After each session staff change the moxa cake in a heated chamber, from below. Design the carrier that holds the cake and closes the chamber.

Heights count from the chamber's lower rim, up being inward. The chamber is aluminium with an M40 × 1.5 thread, 11 mm long from the rim, and runs at about 120 °C. The carrier passes up through a fixed sleeve of 44.6 mm bore. The cake is 32 mm across, 26 mm high, and crumbles; nothing may fall on the patient. A heat-insulating knob with a 12 mm stem joins from below, its end at −2 and a 3 mm cross pin at −6.5; keep above −20. As little heat as possible should reach the knob. It is washed often. We need 300 a year.

Crumbs mustn't fall, so the carrier is a cup with a closed 2 mm floor. I turn it from stainless 303, which cuts cleanly, can be washed and conducts heat poorly, so it slows the flow to the knob. It also grows less than the aluminium chamber: 40 mm × 100 K × 6 × 10⁻⁶ is about 0.02 mm, so the thread gets slightly freer when hot and doesn't seize.

The pocket is 33 mm across and 9 mm deep. It holds the cake's foot with 0.5 mm round it and leaves most of the cake open to the warm air. Outside, the M40 × 1.5 thread runs down to a 2 mm relief, about four turns in all. A 43 mm flange seats on the chamber's rim and passes the sleeve with 0.8 mm all round.

Below, a 16 mm boss, 8 mm long, takes the knob's stem in a 12 mm socket, with a 3 mm cross hole for the pin.

CAD program (CadQuery, mm):

```python
"""Moxa cup."""

import cadquery as cq


def turned(profile):
    """A body of revolution about z, from corners (diameter, z)."""
    return cq.Workplane("XZ").polyline([(d / 2, z) for d, z in profile]).close().revolve(360, (0, 0, 0), (0, 1, 0))


OVEN_THREAD = (40, 1.5, 11)
CUP_FLANGE = (43, 2)
CUP_BOSS = (16, 8)
CUP_NECK = 9
CUP_POCKET = 33
CUP_STEM = 12
CUP_PIN = 3

CUP_RELIEF, CUP_END = (OVEN_THREAD[0] - 2.2, 2), -CUP_FLANGE[1] - CUP_BOSS[1]
CUP_PIN_Z = CUP_END + CUP_BOSS[1] / 2 - 0.5
CUP_OUT = [(OVEN_THREAD[0] - 1.6, CUP_NECK), (OVEN_THREAD[0], CUP_NECK - 0.8), (OVEN_THREAD[0], CUP_RELIEF[1]), CUP_RELIEF, (CUP_RELIEF[0], 0), (CUP_FLANGE[0], 0), (CUP_FLANGE[0], -CUP_FLANGE[1]),
           (CUP_BOSS[0], -CUP_FLANGE[1]), (CUP_BOSS[0], CUP_END)]

cup = turned([(0, 0), (CUP_POCKET, 0), (CUP_POCKET, CUP_NECK), *CUP_OUT, (CUP_STEM, CUP_END), (CUP_STEM, -CUP_FLANGE[1]), (0, -CUP_FLANGE[1])])
pin_hole = cq.Workplane("XZ").center(0, CUP_PIN_Z).circle(CUP_PIN / 2).extrude(CUP_BOSS[0], both=True)

result = cup.cut(pin_hole)
```
